- Guards the vertical drive on the head of a glue dispenser from drips and fingers.
- Datum: lower rear edge of the head's back plate, at its middle. The plate is 87 wide, 12 thick and 315 high.
- Fixing: M3 threads in both edges of the plate, 6 ahead of the datum, at heights 14, 192 and 297.
- Inside: a motor shelf 82 wide reaches 86 ahead, with 10 mm corner radii.
- Outside: a yoke moves up and down 95 ahead, with a leg on each side of the cover, 47 from the middle; glue barrels begin 101.5 ahead.
- A slide's two arms stick out sideways, 10 thick and centred 32 ahead. They sweep from below the plate up to height 92.
- Screw and rail need grease from the left, with the barrels in place. A flat lid, 62 x 115, closes that access; its M3 screws sit 44 ahead, at heights 129 and 232.
- It goes on from above. 60 a year.

The motor shelf reaches 86 mm ahead and the yoke moves at 95 mm. That leaves 9 mm, so the cover has to be thin. A single U of 1.52 mm DC01 steel has its front 92 mm ahead of the datum. It leaves 4.5 mm to the shelf and 3 mm to the yoke. Its sides measure 90 mm across and leave 2 mm to each of the yoke's legs.

The front corners are rolled to 14 mm inside radius. They follow the shelf's own corners with 2.5 mm or more to spare and leave no sharp edge towards the operator.

Each side has a slot 14 mm wide, open at the bottom and 120 mm high. The 10 mm arms pass with 2 mm on either side, and the open end lets the cover drop over them.

The slots do not keep fingers out. With the slide at its lowest, the top 63 mm of each slot is open above the slide's 78 mm wide shoulder, and 14 mm lets a finger in. The rising shoulder passes 4.5 mm inside the sheet and shears the finger against the slot's upper end. A shutter on the slide would not cure this, as a raised slide leaves the slots open below its arms too. So the robot's designer is asked for a closed screen round the robot, with a door switch in the stop circuit and the stop button in reach outside. It has no gap over 10 mm and stands 80 mm or more from the head, wherever the head goes. The barrel rack sweeps 657 mm from side to side, so the screen is at least 820 mm wide inside. The head must not run without it. The cover keeps its plain slots.

The window in the left side is 52 x 78 mm, smaller than its lid all round. Pressed-in nuts take the lid's screws, as nobody can reach behind them. The sheet is laser-cut, its edges are brushed and it is powder coated.

CAD program (CadQuery, mm):

```python
"""Z cover.

Its origin is the middle of its lower front edge, 92 ahead of the brief's datum; y runs back and z up.
The constants give places on the whole machine, where the brief's datum lies at y 192, z 308.
"""

import cadquery as cq

SHEET = 1.52
EDGE_BREAK = 0.3  # where a hand meets a cut edge: brushed on sheet, chamfered on the mill
CLINCH_HOLE = {3: 4.2, 4: 5.4}
SEAT_DEPTH = 1
BLOCK_H = 16
BLOCK_TOP = BLOCK_H - SEAT_DEPTH
BEAM_BED = 229
ARM_TOP = 37
HEAD_W, HEAD_FRONT, HEAD_BACK, HEAD_LOW, HEAD_TOP, HEAD_R = 87, 100, BEAM_BED - ARM_TOP, 308, 623, 14
Z_PLATE_T = 12
Z_BED = HEAD_BACK - Z_PLATE_T
Z_COVER_SCREWS, Z_SLOT_W, Z_SLOT_TOP = (322, 500, 605), 14, 428
HATCH_AT = (148, 483)
HATCH = (52, 78)
LID_AT = (148, 488.5)
LID_SCREWS = [(LID_AT[0], LID_AT[1] + z) for z in (-51.5, 51.5)]
SLIDE_T = 10
SLIDE_MID = Z_BED - BLOCK_TOP - SLIDE_T / 2

half, depth, height = HEAD_W / 2 + SHEET, HEAD_BACK - HEAD_FRONT, HEAD_TOP - HEAD_LOW


def side(y=0, z=0):
    """A workplane on the outside of the left wall that looks right, with its origin at y, z."""
    return cq.Workplane("YZ", origin=(-half, y, z))


def on_rim(line):
    """Whether a line is a square edge of a face of the sheet, not one across its thickness or along a bend."""
    across = abs(line.Length() - SHEET) < 0.001
    bend = abs(line.Length() - height) < 0.001 and line.Center().y < depth / 2
    return not (across or bend)


inside = (
    cq.Workplane("XY")
    .box(HEAD_W, depth, height, centered=(True, False, False))
    .edges("|Z and <Y")
    .fillet(HEAD_R)
    .translate((0, SHEET, 0))
)
cover = (
    cq.Workplane("XY")
    .box(2 * half, depth, height, centered=(True, False, False))
    .edges("|Z and <Y")
    .fillet(HEAD_R + SHEET)
    .cut(inside)
)

# A finger fits into these slots: the head runs only inside the robot's screen
cover = cover.cut(
    side(SLIDE_MID - HEAD_FRONT).slot2D(2 * (Z_SLOT_TOP - HEAD_LOW), Z_SLOT_W, 90).extrude(2 * half)
)
cover = cover.cut(
    side(HATCH_AT[0] - HEAD_FRONT, HATCH_AT[1] - HEAD_LOW)
    .rect(*HATCH)
    .extrude(SHEET)
    .edges("|X")
    .fillet(5)
)

# Round holes stay as cut
cover = cover.edges().filter(on_rim).chamfer(EDGE_BREAK)
cover = cover.cut(
    side()
    .pushPoints([(depth - Z_PLATE_T / 2, z - HEAD_LOW) for z in Z_COVER_SCREWS])
    .circle(4 / 2)
    .extrude(2 * half)
)
cover = cover.cut(
    side()
    .pushPoints([(y - HEAD_FRONT, z - HEAD_LOW) for y, z in LID_SCREWS])
    .circle(CLINCH_HOLE[3] / 2)
    .extrude(SHEET)
)

result = cover
```
